This plate joins an electric gripper's body to its jaw housing and carries the gears between them. Datum: gripper axis; z = 0 on the jaw housing, the body at z = 14.

- Three output wheels (27.8 mm across) at radius 53.8, angles 71.6° + 120°k; three idlers (41.2 mm) at radius 26, 45.4° + 120°k. They rise to z = 7.3 and turn in bushes 12 and 8 mm across, 5 mm long.
- Bearings entering from the body: 16 x 5 mm on the axis; 13 x 5 mm at (-15.4, -26.7), floating 0.3 mm.
- An encoder reads the shaft at (17, 51); its M2.5 screws lie 8.5 mm either side in y.
- O-ring 140 x 2 against the jaw housing; IP67.
- The body seals on z = 14 with a gasket in its own face. It runs inside the M5 screws and the body's dowels, and crosses above the housing's dowel at (16, -60).
- M5 screws pass at (±38, ±67). M4 screws enter from above at (±63, ±43), beside the 96 mm wide body.
- 4 mm dowels: body (42, 50), (-18, -65); housing (-40, 46), (16, -60).
- 480 N per output wheel. 400 a year.

Both faces carry bearing seats that must agree, so the plate is milled from 6061-T6 and black anodised.

One pocket, 7.5 mm deep, takes all six wheels with 0.8 mm round their teeth. It reaches 68.5 mm from the axis, and the O-ring's groove starts at 69.7 mm, so the seal runs round the whole gear train. The 6.5 mm floor holds the 5 mm bushes and still closes behind them. Only the encoder's shaft has a 9 mm window.

The dowel holes are blind, 5.8 mm deep from each face, so none passes a seal. The second bearing's seat is 5.3 mm deep, which gives its shaft the 0.3 mm of float.

The plate is wider than the body, so that the M4 screws can be driven from above into its wings. Their heads are sunk 3.5 mm. Beyond them the wings slope down at 30 degrees to the jaw housing's edge.

The model, in CadQuery:

```python
"""Gear plate."""

import cadquery as cq
from math import acos, atan2, cos, degrees, hypot, radians, sin, tan

JAW_ANGLES = (90, 210, 330)
PLATE_H = 14
BODY_L = 152
DISC_R = 91
FOOT_W = 19
WING_X, WING_SLOPE = 69, 30
GEAR_POCKET = 7.5
PLATE_GROOVE = (69.7, 72.3, 1.55)  # inner and outer radius, depth, for O-ring 140 x 2
CORNER_SCREWS = [(38, 67), (-38, -67), (-38, 67), (38, -67)]
COVER_SCREWS = [(42, 50), (-18, -65), (-42, 50), (18, -65)]
BODY_DOWELS, GUIDE_DOWELS, DOWEL_DEPTH = COVER_SCREWS[:2], [(-40, 46), (16, -60)], 5.8  # in blind holes, so that none passes a seal
WING_SCREWS = [(x, y) for x in (-63, 63) for y in (-43, 43)]
ENCODER_HOLES = [(0, -8.5), (0, 8.5)]
JAW_AT = 51
FIRST_PINION, COUNTER_WHEEL = (0.8, 20, 0), (0.8, 57, 0)
CENTRAL_PINION, IDLER_WHEEL, OUTPUT_WHEEL = (1, 12, 0.4), (1, 40, -0.4), (1, 25, 0.4)
RACK_PINION = (1, 17, 0)
COUNTER_ANGLE = -120


def pitch_r(gear):
    return gear[0] * gear[1] / 2


def tip_d(gear):
    return gear[0] * (gear[1] + 2 + 2 * gear[2])


def polar(r, angle):
    return (r * cos(radians(angle)), r * sin(radians(angle)))


def swung(point, angle):
    return polar(hypot(*point), degrees(atan2(point[1], point[0])) + angle)


def at_each_jaw(point):
    return [swung(point, a) for a in JAW_ANGLES]


RACK_Y = FOOT_W / 2 - RACK_PINION[0]  # pitch line
OUTPUT_AT = (JAW_AT, -RACK_Y - pitch_r(RACK_PINION))  # along and across its jaw
IDLER_R = pitch_r(CENTRAL_PINION) + pitch_r(IDLER_WHEEL)
IDLER_TO_OUTPUT = pitch_r(IDLER_WHEEL) + pitch_r(OUTPUT_WHEEL)
IDLER_ANGLE = degrees(atan2(OUTPUT_AT[1], OUTPUT_AT[0])
                      - acos((IDLER_R**2 + hypot(*OUTPUT_AT)**2 - IDLER_TO_OUTPUT**2) / (2 * IDLER_R * hypot(*OUTPUT_AT))))
IDLER_AT = polar(IDLER_R, IDLER_ANGLE)
OUTPUTS, IDLERS = at_each_jaw(OUTPUT_AT), at_each_jaw(IDLER_AT)
COUNTER_AT = polar(pitch_r(FIRST_PINION) + pitch_r(COUNTER_WHEEL), COUNTER_ANGLE)
TIGHT = 0.02
SNUG = 0.006
BUSH_L = 5
BEARING_L = 5
END_PLAY = 0.3
CLEAR = {2.5: 2.9, 3: 3.4, 4: 4.5, 5: 5.5, 6: 6.6, 8: 9}
COUNTERBORE = {3: 6.5, 4: 8, 5: 10, 6: 11, 8: 15}
UP, DOWN = (0, 0, 1), (0, 0, -1)


def on(points, z):
    return [(x, y, z) for x, y, *_ in points]


def holes(body, points, way, *steps, lead_in=0):
    """Cuts coaxial (diameter, depth) steps from each point along way."""
    for p in points:
        at, along = cq.Vector(*p), cq.Vector(*way)
        for d, depth in steps:
            body = body.cut(cq.Solid.makeCylinder(d / 2, depth, at, along))
        if lead_in:
            r = steps[0][0] / 2
            body = body.cut(cq.Solid.makeCone(r + lead_in, r, lead_in, at, along))
    return body


def counterbored(body, points, way, size, through, depth):
    return holes(body, points, way, (CLEAR[size], through), (COUNTERBORE[size], depth))


def mirrored(points):
    """A closed outline from its right half, given from bottom to top."""
    return [*points, *[(-x, y) for x, y in points[::-1]]]


def gear_plate_skin():
    """Disc, flush with the body's ends, with two sloping wings."""
    run = PLATE_H / tan(radians(WING_SLOPE))
    wings = (
        cq.Workplane("XZ")
        .polyline(mirrored([(WING_X + run, 0), (WING_X, PLATE_H)]))
        .close()
        .extrude(BODY_L / 2, both=True)
    )
    return cq.Workplane("XY").circle(DISC_R).extrude(PLATE_H).intersect(wings)


pocket = cq.Workplane("XY").circle(IDLER_R - 2).extrude(GEAR_POCKET)
for centres, gear in ((IDLERS, IDLER_WHEEL), (OUTPUTS, OUTPUT_WHEEL)):
    pocket = pocket.union(
        cq.Workplane("XY").pushPoints(centres).circle(tip_d(gear) / 2 + 0.8).extrude(GEAR_POCKET)
    )
groove = cq.Workplane("XY").circle(PLATE_GROOVE[1]).circle(PLATE_GROOVE[0]).extrude(PLATE_GROOVE[2])

plate = gear_plate_skin().cut(pocket).cut(groove)
plate = holes(plate, on(OUTPUTS, GEAR_POCKET), UP, (12, BUSH_L), lead_in=0.4)
plate = holes(plate, on(IDLERS, GEAR_POCKET), UP, (8, BUSH_L), lead_in=0.3)
plate = holes(plate, on(OUTPUTS[:1], PLATE_H), DOWN, (9, PLATE_H))  # the encoder looks through here
plate = holes(plate, [(OUTPUTS[0][0] + x, OUTPUTS[0][1] + y, PLATE_H) for x, y in ENCODER_HOLES], DOWN, (2.5, PLATE_H))
plate = holes(plate, [(0, 0, PLATE_H)], DOWN, (16 - SNUG, BEARING_L), (14.5, PLATE_H), lead_in=0.4)
plate = holes(plate, on([COUNTER_AT], PLATE_H), DOWN, (13, BEARING_L + END_PLAY), (11, PLATE_H), lead_in=0.4)  # the shaft floats between its two seats
plate = holes(plate, on(CORNER_SCREWS, PLATE_H), DOWN, (CLEAR[5], PLATE_H))
plate = holes(plate, on(BODY_DOWELS, PLATE_H), DOWN, (4 - TIGHT, DOWEL_DEPTH), lead_in=0.3)
plate = holes(plate, on(GUIDE_DOWELS, 0), UP, (4 - TIGHT, DOWEL_DEPTH), lead_in=0.3)
plate = counterbored(plate, on(WING_SCREWS, PLATE_H), DOWN, 4, PLATE_H, 3.5)

result = plate
```
